At a robot's shoulder, cables loop through a round opening in the side of the iron arm, and a cover has to close over them. We need the ring between arm and cover.

Heights count from the arm's milled seat. The opening there is 664 mm across, and the seat reaches out to 707, which the ring may overhang. The cable loop stands up to 51 mm above the seat. The cover has a spigot of 679.6 mm, 16 long, with a 2.5 mm O-ring at its shoulder, and a hollow roof that gives 6 mm more room.

The ring carries nothing but the cover. The joint must keep out coolant spray and chips. Fitters take the cover off to reach the cables, and no screw heads may show on its face. One per robot, 100 a year.

Height comes first. A ring 60 mm high, with the 6 mm under the cover's roof, leaves 15 mm over the cable loop.

It is 680 mm inside and 730 outside. The 25 mm wall holds everything: eight countersunk M5 screws down to the arm, and four M6 set screws from the side. These press on the cover's spigot 11 mm below the rim, so the cover's face stays plain and the ring stays on the arm when the cover comes off.

At the mouth, the bore opens to 683.6 mm for 4 mm. This squeezes the O-ring to four fifths of its thickness. The eight countersinks cut 0.4 mm into the chamfer there, which alone would leave sharp edges beside the O-ring's way. So these edges are rounded by hand to 0.2 mm after drilling, before the ring is painted; the model still has them sharp. They begin at 685.2 mm across, and the O-ring on its spigot measures 684.6. That is 0.3 mm on each side, of which the spigot's play can take 0.2. Screws further out would miss the chamfer, but the arm has only 3 mm of iron outside their threads.

The O-ring shuts only the joint between cover and ring. The set screws' holes open into the bore behind it, so their threads need threadlocker each time the cover goes on. The ring's foot is bedded on the arm in flange sealant. Without these two, coolant gets in.

Cutting such a ring from plate would waste the whole middle. It is sand-cast in A356 with 3 mm of stock, machined all over and painted blue.

The part in FreeCAD (millimetres):

```python
"""A2 joint ring."""

import math
import FreeCAD as App
import Part
from FreeCAD import Vector

LEAD = 1  # lead-in chamfers
CLEAR = {3: 3.4, 4: 4.5, 5: 5.5, 6: 6.6, 8: 9, 10: 11, 12: 13.5, 16: 17.5, 24: 25}
SINK_HEAD = 2.24  # ISO 10642 head, in thread diameters
DIAGONALS = (45, 135, 225, 315)
SQUEEZED = 0.8
inner, outer, width = 340, 365, 60
ring_circle = 348
RING_SCREWS = 8
SET_SCREW_DOWN = 11
RING_PLAY, COVER_CORD, COVER_GROOVE = 0.2, 2.5, 4  # of a cover in its ring; its O-ring, and the depth of that one's seat


def polar(radius, angles):
    return [(radius * math.cos(math.radians(a)), radius * math.sin(math.radians(a))) for a in angles]


def circle(radius, count):
    """A bolt circle that straddles the axes."""
    return polar(radius, [(k + 0.5) * 360 / count for k in range(count)])


def revolved(profile):
    """Revolves (radius, level) points about the z axis."""
    points = [Vector(r, 0, z) for r, z in profile]
    face = Part.Face(Part.makePolygon(points + points[:1]))
    return face.revolve(Vector(0, 0, 0), Vector(0, 0, 1), 360)


# Ring with its O-ring seat
seat = inner - RING_PLAY + SQUEEZED * COVER_CORD
body = revolved([
    (inner, 0),
    (outer, 0),
    (outer, width - LEAD),
    (outer - LEAD, width),
    (seat + LEAD, width),
    (seat, width - LEAD),
    (seat, width - COVER_GROOVE),
    (inner, width - COVER_GROOVE),
])

# Ring screws, countersunk
size = 5
head, shank = SINK_HEAD * size / 2, CLEAR[size] / 2
screw = revolved([(0, width), (head, width), (shank, width - (head - shank)), (shank, 0), (0, 0)])
holes = [screw.translated(Vector(x, y, 0)) for x, y in circle(ring_circle, RING_SCREWS)]  # where they cut the O-ring's chamfer, the edges are rounded to 0.2 by hand

# Set screws. Threads are drawn at their major diameter.
size = 6
start = inner - 0.5
for x, y in polar(start, DIAGONALS):
    holes.append(Part.makeCylinder(size / 2, outer - start, Vector(x, y, width - SET_SCREW_DOWN), Vector(x, y, 0)))

result = body.cut(holes)
Part.show(result)
```
